The lower right rear panel of a robot mower's body. It takes the first touch when the robot backs up, and houses a sensor and an opening. Datum: x from the middle, y from the drive axle toward the tail, z from the ground.

- Upper seam at z = 258, continuing the panel above: side at x = 289, curving to y = 364.5 at the middle. Two 4.4 mm locating holes lie there, 9.5 mm inside the outline, at 15 and 60 % of the curve from the middle.
- A matching left panel meets it at x = 0.
- Tyre of 140 mm radius, axle at z = 140; leave 20 mm or more.
- Ultrasonic sensor, 25 mm across, face at y = 352, looking straight back at x = 70, z = 215.
- Main switch key, 36 mm wide, turned by hand at x = 145, z = 205, its outer end at y = 296.
- Knocks of 2 J in reverse; sun and rain.
- 1,000 a year, visible.

A curved, visible panel with a sensor seat, pegs and a window suits one moulding. ASA stands weather and takes paint. The skin is 3.5 mm thick, and the 2 J knock is to be tried on first parts.

At z = 258 a flange turns in behind the skin as a bonding face, with two 4 mm pegs that find the upper panel's holes with 0.2 mm to spare all round. An upright flange at x = 0 is the bonding face for the left half. Both flanges taper toward their free edges so that they leave the mould. The lower edge is at z = 150. The front edge follows the wheel at about 165 mm radius, 25 mm off the tyre.

The sensor slides into a 14 mm long seat from inside and stops on a lip, which leaves an opening of about 22 mm for its beam. The key's window is at least 76 × 68 mm, so fingers have 16 to 20 mm round the turning key.

The model, in CadQuery:

```python
"""Bumper right."""

import math
import cadquery as cq

TYRE_D = 280
AXLE_Z = TYRE_D / 2
WALL = 3.5
FLANGE = 15
FLANGE_T = 3.5
DRAFT = 1
RIB_T = 2
WAIST = 258
BELT = 412
TAIL_SEAM = 150
TAIL_Y = 365
NOSE_R, NOSE_TURN, CORNER_R = 340, 25, 184  # two arcs in plan: radius at the middle, its turn in degrees, radius at the corner
TAIL_TUCK = 47
TAIL_Z = 240
BUMPER_Z = 150
ARCH_R = 165
LINER_X = 212
TURNS = (0, 8, 16, 25, 37, 50, 63, 76, 90)
SIDE_ROWS = [(80, 224), (113, 241), (152, 257), (185, 271), (218, 282), (258, 289), (300, 289), (339, 285), (371, 277), (392, 267), (412, 253)]  # z, half width
SONAR_D = 25
PEG_D = 4
PEG_INSET = 9.5
REAR_SONAR, KEY_WINDOW = (70, 215), (76, 68)
ISOLATOR_AT = (145, 205)


def sin(degrees):
    return math.sin(math.radians(degrees))


def cos(degrees):
    return math.cos(math.radians(degrees))


def steps(start, end, count):
    return [start + (end - start) * k / count for k in range(count + 1)]


def between(rows, knots, at):
    """The row at `at`, on curves through the rows that never overshoot them."""
    gaps = [b - a for a, b in zip(knots, knots[1:])]
    rates = [[(v - u) / h for u, v in zip(a, b)] for a, b, h in zip(rows, rows[1:], gaps)]
    slopes = [rates[0], *([2 * p * q / (p + q) if p * q > 0 else 0 for p, q in zip(a, b)] for a, b in zip(rates, rates[1:])), rates[-1]]
    k = min(max(sum(at >= knot for knot in knots) - 1, 0), len(gaps) - 1)
    t, h = (at - knots[k]) / gaps[k], gaps[k]
    return [(1 + 2 * t) * (1 - t) ** 2 * a + t * (1 - t) ** 2 * h * p + t * t * (3 - 2 * t) * b + t * t * (t - 1) * h * q for a, b, p, q in zip(rows[k], rows[k + 1], slopes[k], slopes[k + 1])]


def plan(turn):
    """Two arcs, which tail() stretches to the panel's size: how far out from the middle and how far forward of the rearmost point the curve is where it has turned so far."""
    first = min(turn, NOSE_TURN)
    return (NOSE_R - CORNER_R) * sin(first) + CORNER_R * sin(turn), (NOSE_R - CORNER_R) * (1 - cos(first)) + CORNER_R * (1 - cos(turn))


PLAN_HALF, PLAN_DEPTH = plan(90)


def side_x(z):
    return between(SIDE_ROWS, [row[0] for row in SIDE_ROWS], z)[1]


def tail(z, inset):
    end = TAIL_Y - TAIL_TUCK * ((z - TAIL_Z) / (BELT - TAIL_Z)) ** 2
    points = [cq.Vector(x / PLAN_HALF * (side_x(z) - inset), TAIL_SEAM + (1 - y / PLAN_DEPTH) * (end - inset - TAIL_SEAM), z) for x, y in map(plan, TURNS)]
    return [cq.Edge.makeSpline(points, tangents=[cq.Vector(1, 0, 0), cq.Vector(0, -1, 0)])]


def haunch(z, inset):
    """The tail, run on along the side as far as the wheel."""
    x = side_x(z) - inset
    return [*tail(z, inset), cq.Edge.makeLine(cq.Vector(x, TAIL_SEAM, z), cq.Vector(x, 90, z))]


def band(a, b):
    """A closed wire around the strip between two runs of edges."""
    return cq.Wire.assembleEdges([
        *a,
        cq.Edge.makeLine(a[-1].endPoint(), b[-1].endPoint()),
        *b,
        cq.Edge.makeLine(b[0].startPoint(), a[0].startPoint()),
    ])


def strip(curve, z, outer, inner):
    return band(curve(z, outer), curve(z, inner))


def skin(curve, z0, z1, outer=0, inner=WALL):
    """The right half of the skin between two heights and two depths."""
    return cq.Solid.makeLoft([strip(curve, z, outer, inner) for z in steps(z0, z1, math.ceil((z1 - z0) / 22))])


def flange(curve, z, way, depth=FLANGE):
    """A level flange behind the skin. Its seam face lies at z; its back, toward `way`, tapers."""
    return cq.Solid.makeLoft([strip(curve, z + way * thick, WALL / 2, reach) for thick, reach in ((0, depth), (RIB_T, depth), (FLANGE_T, WALL - 1))], True)


def centre_rib(z0, z1):
    """An upright flange. Its seam face lies at x = 0; its back, toward +x, tapers."""
    sections = []
    for thick, reach in ((0, FLANGE - 1), (RIB_T, FLANGE - 1), (FLANGE_T, WALL - 1)):
        a, b = (
            cq.Edge.makeSpline([tail(z, inset)[0].startPoint() + cq.Vector(thick, 0, 0) for z in steps(z0, z1, 7)])
            for inset in (WALL / 3, reach)
        )
        sections.append(band([a], [b]))
    return cq.Solid.makeLoft(sections, True)


def pegs(spots):
    """Pegs that stand through the next piece's flange."""
    return (
        cq.Workplane("XY", origin=(0, 0, WAIST - 1))
        .pushPoints([(spot.x, spot.y) for spot in spots])
        .circle(PEG_D / 2)
        .extrude(FLANGE_T + 1)
    )


def waist_pegs(curve):
    return [curve(WAIST, PEG_INSET)[0].positionAt(share) for share in (0.15, 0.6)]


def arch(radius=ARCH_R):
    return cq.Solid.makeCone(radius - 2, radius + 2, 150, cq.Vector(LINER_X, 0, AXLE_Z), cq.Vector(1, 0, 0))


def tail_y(x, z):
    return min(tail(z, 0)[0].positions(steps(0, 1, 400)), key=lambda p: abs(p.x - x)).y


REAR_SONAR_Y = round(tail_y(REAR_SONAR[0] + SONAR_D / 2, REAR_SONAR[1] - SONAR_D / 2)) - 2


def bumper():
    x, z = REAR_SONAR
    part = (
        cq.Workplane(obj=skin(haunch, BUMPER_Z, WAIST))
        .union(flange(tail, WAIST, -1))
        .union(centre_rib(BUMPER_Z + 25, WAIST))
        .cut(arch())
        .union(pegs(waist_pegs(tail)))
    )
    # a seat for the sonar that watches while the robot reverses
    seat = cq.Workplane(
        obj=cq.Solid.makeCone(SONAR_D / 2 + 2.5, SONAR_D / 2 + 3.5, 30, cq.Vector(x, REAR_SONAR_Y - 14, z), cq.Vector(0, 1, 0))
    ).intersect(skin(tail, z - 25, z + 25, WALL / 2, 40))
    forward = cq.Vector(0, -1, 0)
    pocket = cq.Solid.makeCone(SONAR_D / 2 + 0.05, SONAR_D / 2 + 0.65, 20, cq.Vector(x, REAR_SONAR_Y, z), forward)
    opening = cq.Solid.makeCone(SONAR_D / 2 - 2, SONAR_D / 2 - 1, 30, cq.Vector(x, REAR_SONAR_Y + 15, z), forward)
    return part.union(seat).cut(pocket).cut(opening)


# the main switch's key is seen and turned through here
key_window = (
    cq.Workplane("XZ", origin=(ISOLATOR_AT[0], TAIL_Y, ISOLATOR_AT[1]))
    .placeSketch(cq.Sketch().rect(*KEY_WINDOW).vertices().fillet(12))
    .extrude(90, taper=-2 * DRAFT)
)

result = bumper().cut(key_window)
```
